- Closes the outer end of a model aircraft's left wing and carries the outer end of the elevon's hinge pin.
- Positions: x out from the centre line, y aft from the nose, z up from the belly.
- Wing panel, face at x = 280: section y 124 to 251, 12 mm thick. Two 2 mm dowels stand out 5 mm at (y 141, z 17) and (y 194, z 16.4). Lips reach 1.8 mm past the face at y 147–183 and 200–213.
- Hinge pin: 2 mm, crosses the face at y 222, z 15.2, leaning 13° forward as it runs outward; it needs about 4.5 mm of seat.
- Elevon: its end collar runs against this part at x = 279.8. Its trailing edge, 29 mm behind the hinge, swings ±20°.
- Nothing beyond x = 320.
- Lift about 1 N in a hard pull-out; brushes grass on landing.
- Lightness matters most. Dry, 5 to 35 °C.
- 50 a year.

At the end of the wing, mass is worth saving, so the tip is a hollow shell of foaming PLA, 0.45 mm thick, with one upright web. It prints on its inner face, which gives the glue joint a flat surface.

That face is a 1.2 mm rib, opened where the panel's lips enter. Bosses behind it hold the two dowels and the hinge pin. The pin's hole follows the 13° sweep and is 0.1 mm over size.

The tip ends at x = 320. Its leading edge curves back from y = 124 to 169, and it thins from 12 to 2.7 mm. The last 2.5 mm is solid and closes the end that rubs on the grass.

A triangular fence, 1 mm thick, stands beside the elevon. It rises to z = 25, about where the elevon's trailing edge comes at 20° up, so it covers the gap there over the upward throw.

The part in CadQuery (millimetres):

```python
"""Left tip."""

import math
import cadquery as cq

SPAN = 640
SKIN = 0.45  # one bead: wing, fins and tail
GLUE = 0.1  # play to each side in a glued or pushed seat
PIN_D, PIN_L = 2, 10  # alignment pins
PIN_HOLE, PIN_DEEP = PIN_D + 2 * GLUE, PIN_L / 2 + 0.4
ROOT_X, PANEL_X = 91, 280
ROOT_LE, ROOT_CHORD, ROOT_THICK = 136, 166, 16.5
OUTER_LE, OUTER_CHORD, OUTER_THICK = 124, 127, 12
WING_Z, TRAILING_EDGE = 14.5, 1.0  # height and thickness of the trailing edge
CAMBER, REFLEX_AT, INCIDENCE = 0.11, 0.9, 0.012
WEBS = [(155, 141), (218, 194)]  # the wing panel's spanwise webs: y at the root and at the outer end
END_RIB, LEAD_IN = 1.2, 0.4
TIP_ROWS = [(PANEL_X, OUTER_LE, OUTER_LE + OUTER_CHORD, OUTER_THICK, 0), (291, 125.5, 249, 11.3, 0.2), (302, 131.5, 248.5, 9.6, 0.7),
            (311, 141, 249.5, 7.2, 1.3), (317, 153, 250.5, 4.6, 1.8), (SPAN / 2, 169, 251, 2.4, 2)]
FENCE_UP, FENCE_DOWN, FENCE_T = 10.5, 4.5, 1.0
TIP_PINS = [cq.Vector(PANEL_X, WEBS[0][1], 17), cq.Vector(PANEL_X, WEBS[1][1], 16.4)]  # one on each of the panel's webs
TIP_LIPS = [(147, 183), (200, 213)]
HINGE_Z, HINGE_Y, NOSE_R = 15.2, (266, 222), (4.1, 3.3)
HINGE_D = 2
HINGE_SEAT = 4.5
HINGE_WAY = cq.Vector(PANEL_X - ROOT_X, HINGE_Y[1] - HINGE_Y[0], 0).normalized()


def between(rows, at):
    """The row at that value of the first column, on curves through the rows that never overshoot them."""
    steps = [b[0] - a[0] for a, b in zip(rows, rows[1:])]
    rates = [[(v - u) / h for u, v in zip(a, b)] for a, b, h in zip(rows, rows[1:], steps)]
    slopes = [rates[0], *([2 * p * q / (p + q) if p * q > 0 else 0 for p, q in zip(a, b)] for a, b in zip(rates, rates[1:])), rates[-1]]
    k = min(max(sum(r[0] <= at for r in rows) - 1, 0), len(steps) - 1)
    t, h = (at - rows[k][0]) / steps[k], steps[k]
    return [(1 + 2 * t) * (1 - t) ** 2 * a + t * (1 - t) ** 2 * h * p + t * t * (3 - 2 * t) * b + t * t * (t - 1) * h * q
            for a, b, p, q in zip(rows[k], rows[k + 1], slopes[k], slopes[k + 1])]


def spread(a, b, count, bias=1):
    """Stations from a to b; a bias over 1 crowds them toward a."""
    return [a + (b - a) * (k / (count - 1)) ** bias for k in range(count)]


def along_span(x, root, outer):
    return root + (outer - root) * (x - ROOT_X) / (PANEL_X - ROOT_X)


def shut(curve):
    return cq.Wire.assembleEdges([curve, cq.Edge.makeLine(curve.endPoint(), curve.startPoint())])


def block(x0, x1, y0, y1, z0, z1):
    return cq.Workplane("XY", origin=(x0, y0, z0)).box(x1 - x0, y1 - y0, z1 - z0, centered=False)


def rod(start, way, length, d):
    return cq.Solid.makeCylinder(d / 2, length, start, way)


def half_thickness(u, thick):
    """Four-digit thickness form, at the share u of the chord."""
    return 5 * thick * (0.2969 * math.sqrt(u) - 0.126 * u - 0.3516 * u ** 2 + 0.2843 * u ** 3 - 0.1036 * u ** 4) + TRAILING_EDGE / 2 * u


def wing_height(u, chord, thick, side):
    """z of the upper (1) or lower (-1) surface."""
    return WING_Z + chord * (1 - u) * (INCIDENCE + CAMBER * u * (REFLEX_AT - u)) + side * half_thickness(u, thick)


def aerofoil(chord, height, wall=0.0, end=1.0):
    """Points (along, across) from the tail under the section, round its nose and back over it."""
    def point(u, side):
        a, b = (cq.Vector(v * chord, height(v, side), 0) for v in (max(u - 1e-5, 0), u + 1e-5))
        way = (b - a).normalized() if u else cq.Vector(0, side, 0)
        return u * chord + side * wall * way.y, height(u, side) - side * wall * way.x
    shares = [end * (1 - math.cos(t)) / (1 - math.cos(2)) for t in spread(0, 2, 13)]
    return [point(u, -1) for u in shares[:0:-1]] + [point(u, 1) for u in shares]


def through(points):
    return cq.Edge.makeSpline([cq.Vector(*p) for p in points], parameters=list(range(len(points))))


def wing_section(x, le, chord, thick, wall=0.0, end=1.0, rise=0.0):
    points = aerofoil(chord, lambda u, side: wing_height(u, chord, thick, side) + rise, wall, end)
    return shut(through([(x, le + y, z) for y, z in points]))


def panel_loft(x0, x1, wall=0.0):
    """The panel's shape less a wall."""
    return cq.Solid.makeLoft([wing_section(x, along_span(x, ROOT_LE, OUTER_LE), along_span(x, ROOT_CHORD, OUTER_CHORD),
                                           along_span(x, ROOT_THICK, OUTER_THICK), wall, 0.85) for x in (x0, x1)])


def tip_loft(wall=0.0):
    """The tip, or with a wall the room in it."""
    x0, x1 = (PANEL_X + END_RIB, SPAN / 2 - 2.5) if wall else (PANEL_X, SPAN / 2)
    sections = []
    for x in spread(x1, x0, 9, 1.5)[::-1]:
        _, le, te, thick, rise = between(TIP_ROWS, x)
        lean = wall * (1 + 3 * (x - PANEL_X) / (SPAN / 2 - PANEL_X))  # the wall is cut aslant where the edge curves away
        sections.append(wing_section(x, le + lean, te - le - lean, thick, wall, 0.96 if wall else 1, rise))
    return cq.Solid.makeLoft(sections)


def hinge_point(x):
    return cq.Vector(x, along_span(x, *HINGE_Y), HINGE_Z)


LEFT = cq.Vector(1, 0, 0)


def pin_hole(joint, d=PIN_HOLE, depth=PIN_DEEP):
    """The socket of an alignment pin, to both sides of a joint face, with a lead-in at each mouth."""
    r = d / 2
    half = [(depth, 0), (depth, r - 0.3), (depth - 0.3, r), (0.4, r), (0.1, r + 0.3)]
    outline = half + [(-x, y) for x, y in half[::-1]]
    return cq.Workplane("XY", origin=joint).polyline(outline).close().revolve(360, (0, 0, 0), (1, 0, 0))


def hinge_lead_in(x, d):
    """A countersink where the hinge pin enters a face at x, from the root."""
    reach = 2 * LEAD_IN
    return cq.Solid.makeCone(d / 2 + 1.5 * LEAD_IN, d / 2 - 0.1, 2 * reach, hinge_point(x) - HINGE_WAY * (0.6 * reach), HINGE_WAY)


def make_left_tip():
    hinge, te = hinge_point(PANEL_X), OUTER_LE + OUTER_CHORD
    bays = [block(PANEL_X - 1, PANEL_X + END_RIB + 0.1, y0 - 2 * GLUE, y1 + 2 * GLUE, 0, 40) for y0, y1 in TIP_LIPS]

    room = cq.Workplane(obj=tip_loft(SKIN))
    for pin in TIP_PINS:
        room = room.cut(rod(pin - LEFT, LEFT, 7.5, 5.4))
    room = (
        room.cut(rod(hinge - HINGE_WAY, HINGE_WAY, HINGE_SEAT + 2, 4.6))
        .cut(block(PANEL_X, SPAN / 2, 185, 185 + SKIN, 0, 40))
    )

    # the fence
    fence = (
        cq.Workplane("YZ", origin=(PANEL_X, 0, 0))
        .polyline([(hinge.y - 4, HINGE_Z + NOSE_R[1] - 0.3), (hinge.y - 4, HINGE_Z - NOSE_R[1] + 0.3), (te + 0.5, WING_Z - FENCE_DOWN),
                   (te + 1.5, WING_Z + 3), (te - 0.5, WING_Z + FENCE_UP)])
        .close()
        .extrude(FENCE_T)
    )

    tip = cq.Workplane(obj=tip_loft()).union(fence).cut(room)
    for bay in bays:  # the root rib is open for the panel's lips
        tip = tip.cut(bay.intersect(cq.Workplane(obj=panel_loft(PANEL_X - 2, PANEL_X + 3, SKIN + 0.04))))
    for pin in TIP_PINS:
        tip = tip.cut(pin_hole(pin))
    return (
        tip.cut(rod(hinge - HINGE_WAY, HINGE_WAY, HINGE_SEAT + 1, HINGE_D + GLUE))
        .cut(hinge_lead_in(PANEL_X, HINGE_D + GLUE))
    )


result = make_left_tip()
```
